Four thin motor leads run along the outside of a motor housing and need a cover. The motor drives a wafer stage in a clean room.

Measure along the motor's axis from the rear face of its mount. The mount is 10 mm long and 40 mm square. Its side face, 20 mm from the axis, has two M3 threads 5 mm deep, placed at 5 mm along and 8 mm either side of the middle. The housing follows: a 40 mm square flange to 13.5 mm, then 39.5 mm round to 78 mm. The leads leave it through a slot 6 mm wide, from 42 to 60 mm, in the middle of the same side. They must run back past the mount into the drive's own cover, which ends within 2 mm of it.

A screwed cap of the same diameter on its far end has to turn freely. No hand load is expected. Make 200 a year.

The leads need a closed path from the slot to the drive's cover. I mill a bar of 6061-T6, 85 × 24 × 7 mm, with a channel in the face that lies against the housing. The channel is 8 mm wide and 5.5 mm deep, which leaves a 1.5 mm roof. It is open at the mount's end and closed at 70 mm, 10 mm beyond the slot, so the leads have room to turn.

Both screws go into the mount. The housing's wall needs no threads, and the bar comes off without disturbing the motor. Past the housing's flange, the bar stands 0.25 mm off the housing and the cap. The cap can turn, and a knock only presses the bar onto the housing.

The M3 heads are sunk 3.2 mm, and their counterbores leave 1 mm of wall to the channel. An 8 mm screw then enters the mount by 4.2 mm of its 5 mm thread.

The part in CadQuery (millimetres):

```python
"""Lead cover."""

import cadquery as cq

CLEAR = {2: 2.4, 2.5: 2.9, 3: 3.4, 4: 4.5}
COUNTERBORE = {2.5: 5.2, 3: 6, 4: 8}
TOP_SINK = 3.2
LEAD_BAR_L, LEAD_BAR_W, LEAD_BAR_T, LEAD_BAR_SCREWS = 85, 24, 7, [(5, -8), (5, 8)]
LEAD_WAY, LEAD_WAY_DEEP = (-8, 70, -4, 4, 3.5), 5.5

x0, x1, y0, y1, radius = LEAD_WAY
way = (
    cq.Workplane("XY", origin=(x0, y0, 0))
    .box(x1 - x0, y1 - y0, LEAD_WAY_DEEP, centered=False)
    .edges("|Z")
    .fillet(radius)
)

bar = (
    cq.Workplane("XY")
    .box(LEAD_BAR_L, LEAD_BAR_W, LEAD_BAR_T, centered=(False, True, False))
    .cut(way)
    .faces(">Z")
    .workplane(origin=(0, 0, 0))
    .pushPoints(LEAD_BAR_SCREWS)
    .cboreHole(CLEAR[3], COUNTERBORE[3], TOP_SINK)
)

result = bar
```
